Needed: the lower end of the screw joint that holds a gearbox by its feet under a robot's deck.
- Each foot is a strip 7 mm thick with two 8.5 mm holes, 80 mm apart. M8 screws come down through them and stick out at least 11 mm.
- Below the foot is a pocket 110 mm long, centred on the holes. The gearbox's wall stands 9 mm from the holes' centre line. The other side is open while the joint is put together; at one of the two feet a plate then closes it, 8.5 mm from the centre line.
- Each screw is tightened to 12 kN, and the drive adds up to 2.5 kN.
- No spanner gets into the pocket to hold a nut.
- Mud and damp; 100 a year.

Since no spanner fits, both screws share one threaded bar, which cannot turn with either of them. It slides into the pocket from the open side.

It is 104 mm long in the 110 mm pocket, and 16 mm wide, so its edges stay 1 mm from the gearbox's wall and 0.5 mm from the plate that closes one of the pockets. That leaves 4 mm of steel on each side of an M8 thread.

The thickness is 7.94 mm, a stock plate. It gives more than six turns of thread, slightly more than a standard M8 nut, and steel S355 takes the 14.5 kN of a loaded screw where aluminium threads would wear out with repeated removal. The outline and holes are cut by laser, then the holes are tapped. Zinc plating keeps the threads free in the damp.

The model, in CadQuery:

```python
"""Foot bar. The nut for both screws of one of the gearbox's feet."""

import cadquery as cq

LEFT = -1
RIGHT = 1
SIDES = (LEFT, RIGHT)
RAIL = 7.94
GEAR_FEET = [(a * 40, b * 35) for a in SIDES for b in SIDES]
FOOT_BAR = (104, 16)

FOOT_BAR_THREADS = [(x, 0) for x, _ in GEAR_FEET[::2]]

result = (
    cq.Workplane("XY")
    .box(*FOOT_BAR, RAIL, centered=(True, True, False))
    .edges("|Z")
    .fillet(3)
    .faces(">Z")
    .workplane(origin=(0, 0, RAIL))
    .pushPoints(FOOT_BAR_THREADS)
    .hole(8)
)
```
